Four equal cores, end to end on one shaft, carry the magnets of an eight-pole servo rotor, and each must sit 3.75 degrees further round than the one before, so that the rows cancel each other's cogging. The shaft's seat is 31.96 mm across, with one straight key, 4 mm wide, whose top is 17.5 mm from the axis and which engages at least 20 mm of each core; every core takes eight magnets, 17.6 wide, 27.5 long and 4.4 thick in the middle, with flat undersides and round backs on a 54.8 mm circle. Each passes on 7 N m at peak, and 12,000 are needed a year.

The magnets turn with the core, so its field hardly changes and solid iron will do. Pressing and sintering forms pockets and keyways without cutting; only the bore is machined, to 32, which leaves 0.02 all round for adhesive.

- Four keyways stand at 0, 93.75, 187.5 and 281.25 degrees. A quarter turn brings the eight poles back onto themselves, so taking the next keyway shifts a row by just 3.75 degrees. One shape serves all four places.
- The pocket floors are 46 across flats: 54.8 less two magnets of 4.4. Ribs about 0.9 high locate the magnets with 0.1 of play.
- The keyways reach 17.8 from the axis and leave at least 5.1 of iron under the pockets. At peak, the key's flank presses with 418 N / (20 x 1.5) = 14 MPa.
- A 0.5 chamfer at one end of the bore leads the core onto the shaft.

The part in CadQuery (millimetres):

```python
"""Rotor core. Carries one row of magnets; its chamfered end goes onto the shaft first."""

from math import lcm
import cadquery as cq

STACK_L = 110
SLOTS = 12
POLES, SEGMENTS, CORE_AF, CORE_D, CORE_BORE = 8, 4, 46, 51, 32
SKEW = 360 / lcm(SLOTS, POLES) / SEGMENTS  # from row to row: the four rows share out one period of the cogging, which so cancels
MAGNET_W = 17.6
MAGNET_PLAY = 0.1
MAGNET_L = STACK_L / SEGMENTS
KEY_W = 4
KEY_TOP = 1.8
KEY_PLAY = 0.06

ROW_TURNS = [row * (90 + SKEW) for row in range(SEGMENTS)]  # each row takes the next keyway, and so stands SKEW further on


def core_outside():
    """A pocket for each magnet, between ribs that locate it."""
    return (
        cq.Sketch()
        .circle(CORE_D / 2)
        .parray(CORE_AF / 2 + CORE_D / 2, 0, 360, POLES)
        .rect(CORE_D, MAGNET_W + MAGNET_PLAY, mode="s")
        .reset()
    )


core = (
    cq.Workplane("XY")
    .placeSketch(core_outside())
    .extrude(MAGNET_L)
    .cut(cq.Workplane("XY").circle(CORE_BORE / 2).extrude(MAGNET_L))
    .faces(">Z")
    .edges("%CIRCLE")
    .edges(cq.selectors.RadiusNthSelector(0))
    .chamfer(0.5)
)

keyway = (
    cq.Workplane("XY")
    .center(0, (CORE_BORE / 2 + KEY_TOP) / 2)
    .rect(KEY_W + KEY_PLAY, CORE_BORE / 2 + KEY_TOP)
    .extrude(MAGNET_L)
    .edges("|Z")
    .fillet(0.25)
)
for turn in ROW_TURNS:
    core = core.cut(keyway.rotate((0, 0, 0), (0, 0, 1), -turn))

result = core
```
